- Closed wall between sea water and a dry motor. A magnet coupling drives through it.
- Datum: the face on which a bush carrier clamps it, x = 0, counted into the motor.
- Wet side: the carrier's pilot, 31.92 mm across, stands 2 mm into the mouth. A rotor 31 mm across turns inside and ends at x = 39.
- Dry side: the motor pod's flat face, 70 mm across, at x = 3, with a bore of 54. Turning magnets leave 36 mm across flats from x = 12 to 37. Their carrier begins at x = 11.5 and has its floor at 43.5.
- Four M3 screws pass from carrier to pod on a 31 mm radius, the first at 22.5°.
- Seal to the pod's bore: O-ring 50.5 x 2.
- 1 MPa from the wet side; the field turns at 2,500 rpm and should lose little in the wall.
- 20 a year.

Every tenth of wall costs coupling torque, yet the wall holds back 1 MPa. Titanium grade 2 is strong, does not rust in still sea water, is not magnetic, and conducts poorly, so the turning field loses little in it.

The bore is 32 mm and the wall 1 mm. That leaves 0.5 mm to the wet rotor and 1 mm to the outer magnets. The hoop stress is about 1 x 16.5 / 1 = 17 MPa. The flat floor is 2 mm thick and sees at most 1.24 x 16² / 2² = 79 MPa.

A 3 mm flange with four holes is clamped between carrier and pod. Behind it a thick spigot enters the pod's bore and holds the O-ring groove, which squeezes the ring by 22%. The spigot ends at x = 10, short of the turning parts.

The cup is turned from one bar with no weld. It is bored first, while the bar is stiff, and the thin wall is turned last.

The model, in CadQuery:

```python
"""Barrier cup."""

import cadquery as cq

EDGE = 0.3  # chamfer at each seam
CUP_X = 128
POD_X = 131
POD_R, POD_BORE_R, POD_BOLT_R = 35, 27, 31
CUP_BORE_R, CUP_WALL, CUP_DEPTH, CUP_L, CUP_SPIGOT_END = 16, 1, 40, 42, 10
CUP_FLANGE_T = POD_X - CUP_X
CUP_OUTSIDE = [(0, POD_R - EDGE), (EDGE, POD_R), (CUP_FLANGE_T - EDGE, POD_R), (CUP_FLANGE_T, POD_R - EDGE), (CUP_FLANGE_T, POD_BORE_R - 0.05), (CUP_SPIGOT_END - 1.2, POD_BORE_R - 0.05),
               (CUP_SPIGOT_END, POD_BORE_R - 0.5), (CUP_SPIGOT_END, CUP_BORE_R + CUP_WALL), (CUP_L - 0.5, CUP_BORE_R + CUP_WALL), (CUP_L, CUP_BORE_R + CUP_WALL - 0.5)]
CUP_INSIDE = [(0, CUP_BORE_R + 0.5), (0.5, CUP_BORE_R), (CUP_DEPTH, CUP_BORE_R), (CUP_DEPTH, 0), (CUP_L, 0)]

# O-ring groove
GROOVE_X, GROOVE_WIDTH = 6, 2.7
GROOVE_FLOOR = POD_BORE_R - 1.55  # radius
GROOVE_RIM = POD_BORE_R  # radius

groove = (
    cq.Workplane("XY")
    .moveTo(GROOVE_X, GROOVE_FLOOR)
    .rect(GROOVE_WIDTH, GROOVE_RIM - GROOVE_FLOOR + 0.5, centered=(True, False))
    .revolve(360, (0, 0, 0), (1, 0, 0))
)

bolt_holes = (
    cq.Workplane("YZ", origin=(-1.5, 0, 0))
    .polarArray(POD_BOLT_R, 22.5, 360, 4)
    .circle(3.4 / 2)
    .extrude(CUP_FLANGE_T + 2.5)
)

cup = (
    cq.Workplane("XY")
    .polyline(CUP_OUTSIDE + CUP_INSIDE[::-1])
    .close()
    .revolve(360, (0, 0, 0), (1, 0, 0))
    .cut(groove)
    .cut(bolt_holes)
)

result = cup
```
